Samples are handled above a machine's cabinet, and a spill that gets inside must not drip on the mains inlet, the power supply or their leads, which are mounted on the rear panel. With x from the machine's middle and z up from the bench, these parts reach from x = -595 to -320 and up to z = 219, and their leads stand up to 40 mm out from the panel. Vent slots in the panel end at z = 251 and must stay open, a circuit board begins at z = 280, posts limit the width to x = -618 and -246, and the front panel is 61 mm from the rear one. The rear panel has 3.4 mm holes for this part at x = -595 and -315, z = 266; 60 a year are needed.

A roof is enough here, because spills come from above and the supply needs air from below. It is an angle bent from 1.5 mm aluminium 5052-H32, which does not rust when wet, and it is left bare inside the cabinet.

The roof is 310 mm long and reaches 15 mm past the inlet and 20 mm past the supply. It stands 52 mm out from the panel, 12 mm beyond the leads, so drips from its front edge fall clear of them. A gap of 9 mm to the front panel remains.

The roof's underside lies at z = 255, just above the vent slots. The 18 mm flange turns upward: turned down, it would reach z = 237 and cover the tops of the slots. It ends at z = 273, below the circuit board. Two 3.4 mm holes take its screws. The flange gives a flat face that can be bedded in silicone, so that water running down the panel does not get behind it.

The roof is metal close above mains leads, so it must be earthed: a loose live lead could otherwise make it and its screw heads outside the cabinet live. Silicone and paint lie between it and the earthed rear panel, so the screw at x = -595 bonds the two. It has a serrated M3 washer under its head, which bites into the panel, and another under its nut, which bites into the bare flange. An M3 x 8 screw is long enough: the panel, the flange, two washers and the nut take 2 + 1.5 + 0.8 + 2.4 = 6.7 mm. The rear panel's designer is asked to leave a spot 8 mm across free of paint round that hole, on the outside, for the 6 mm washer. The resistance from the roof to the inlet's earth pin must then be measured on each machine, and be 0.1 ohm at most.

CAD program (build123d, mm):

```python
"""Hood. A roof over the mains parts; its flange is bedded on the rear panel in silicone.

Here x runs from the hood's middle, y up from the roof's underside, and z out from the rear panel.
"""

from build123d import *

BEND_R = 2
HOOD_L = 310
HOOD_T = 1.5
CLEAR = {2.5: 2.9, 3: 3.4, 4: 4.5, 5: 5.5, 6: 6.6}
UP = (0, 0, 1)
RIGHT = (1, 0, 0)
AFT = (0, 1, 0)
UNDER = (Align.CENTER, Align.CENTER, Align.MAX)
CUT = Mode.SUBTRACT
XY = Plane.XY
YZ = Plane.YZ


def at(x, y, z, way=UP):
    """A place on a face that looks along way."""
    return Plane((x, y, z), x_dir=AFT if way[0] else RIGHT, z_dir=way).location


def polygon(corners):
    """An outline; a third number rounds that corner."""
    with BuildSketch() as shape:
        Polygon(*[c[:2] for c in corners], align=None)
        for x, y, r in (c for c in corners if len(c) > 2):
            fillet(shape.vertices().sort_by_distance((x, y, 0))[0], r)
    return shape.sketch


def pad(shape, low, high, mode=Mode.ADD, plane=XY):
    """Extrudes a sketch, or a list of corners, from low to high over the plane."""
    extrude(plane.offset(low) * (polygon(shape) if isinstance(shape, list) else shape), high - low, dir=plane.z_dir, mode=mode)


def drill(places, d, depth):
    with Locations(*places):
        Cylinder(d / 2, depth, align=UNDER, mode=CUT)


HOOD_HOLES = [(s * (HOOD_L / 2 - 15), 11) for s in (1, -1)]  # the screw at -x earths the hood, by serrated washers under its head and nut

with BuildPart() as hood:
    pad([(18, 0), (18, HOOD_T), (HOOD_T, HOOD_T, BEND_R), (HOOD_T, 52), (0, 52), (0, 0, BEND_R + HOOD_T)], -HOOD_L / 2, HOOD_L / 2, plane=YZ)
    drill([at(x, y, HOOD_T) for x, y in HOOD_HOLES], CLEAR[3], HOOD_T)

result = hood.part
```
